Design the cloth over the big knuckle of the index finger in a powered training glove for the left hand. Datum: the finger's root at z 0, z toward the tip, y from the back of the finger toward the palm.

At z 0 it is sewn to an arch of cloth that is 23 wide and 20 deep in outline, with round sides. At z -19.8 it meets the back panel, where the outline is 20 x 18 and sits 3.1 toward the thumb, because the finger splays by 9°. A tape 4 wide runs along each side with its middle 6 below the back. Two actuator brackets are sewn to the back, with stitches about 4.8 inside each end. The finger bends by 38° about that level, thousands of times a month. The palm side must stay open for the finger to go in. Make 20,000 a year.

Bending by 38° about a line 6 below the surface lengthens the back by 6 x 0.66 = 4 mm, and under the brackets only the 10 between their stitches can give. The piece therefore has to be stretch cloth, 1.5 thick; a firm cloth would fight the finger.

Its two ends differ in width and depth and are offset sideways, yet it curves only one way: a flat strip along the back, 2 wide at the panel and 3 at the arch, lies between two pieces of cone. It is therefore cut flat, as a lopsided blank, and takes its shape when it is sewn; it needs no last. The surface runs straight from one outline to the other, so both seams meet edges of their own size.

The sides come down to 12 below the back. The tape's lower edge is at about 8, which leaves cloth on both sides of it for the stitches. Below 12 the cap is open, so nothing bunches under the knuckle when the hand closes.

CAD program (CadQuery, mm):

```python
"""Index cap."""

import math
import cadquery as cq

PITCH = 20  # from holder to holder
PORT_PITCH = 19
INLET_Z = 70
MIDDLE_INLET_Z = 76
PORTS = [(k - 1.5) * PORT_PITCH for k in range(4)]
DIGITS = {
    "little": dict(inlet=(PORTS[0], 0, INLET_Z), lean=[0, -3, -15, -28, -41, -41, -41], fixed=1),
    "ring": dict(inlet=(PORTS[1], 0, INLET_Z), lean=[0, 0, -2, -13, -22, -22, -22, -22], fixed=2),
    "middle": dict(inlet=(PORTS[2], 0, MIDDLE_INLET_Z), lean=[0, 2, 1, 0, -9, -9, -9, -9], fixed=2),
    "index": dict(inlet=(PORTS[3], 0, INLET_Z), lean=[0, 4, 4, 6, 15, 15, 15, 15], fixed=2),
    "thumb": dict(inlet=(63.5, 16, 57), lean=[11, 20, 29, 36, 36, 36, 36], tilt=[8, 16, 25, 36, 36, 36, 36], roll=[58, 66, 75, 75, 75, 75, 75], fixed=3),
}
CLOTH_T = 1.5
FINGER_SIZE = (23, 20)
KNUCKLE_SIZE = (20, 18)
KNUCKLE_D = 12


def sin(degrees):
    return math.sin(math.radians(degrees))


def cos(degrees):
    return math.cos(math.radians(degrees))


def splay(finger):
    """The turn at the end of a finger's first length that bends."""
    return finger["lean"][finger["fixed"] + 2] - finger["lean"][finger["fixed"] + 1]


def finger_section(x, z, size, inset=0):
    width, depth = size
    section = cq.Workplane("XY", origin=(x, depth / 2, z))
    return section.slot2D(width - 2 * inset, depth - 2 * inset).val()


def stall_last(sections, inset=0):
    """Through sections (x, z, size), or with inset the room in it."""
    wires = [finger_section(x, z, size, inset) for x, z, size in sections]
    return cq.Workplane(obj=cq.Solid.makeLoft(wires, True))


def knuckle(finger):
    """From the big knuckle to the finger's root, in the finger's own axes."""
    return [(PITCH * sin(splay(finger)), -PITCH * cos(splay(finger)), KNUCKLE_SIZE), (0, 0, FINGER_SIZE)]


finger = DIGITS["index"]

cloth = stall_last(knuckle(finger)).cut(stall_last(knuckle(finger), CLOTH_T))
above = cq.Workplane("XZ", origin=(0, KNUCKLE_D, 0)).rect(100, 100).extrude(-20)

result = cloth.cut(above)
```
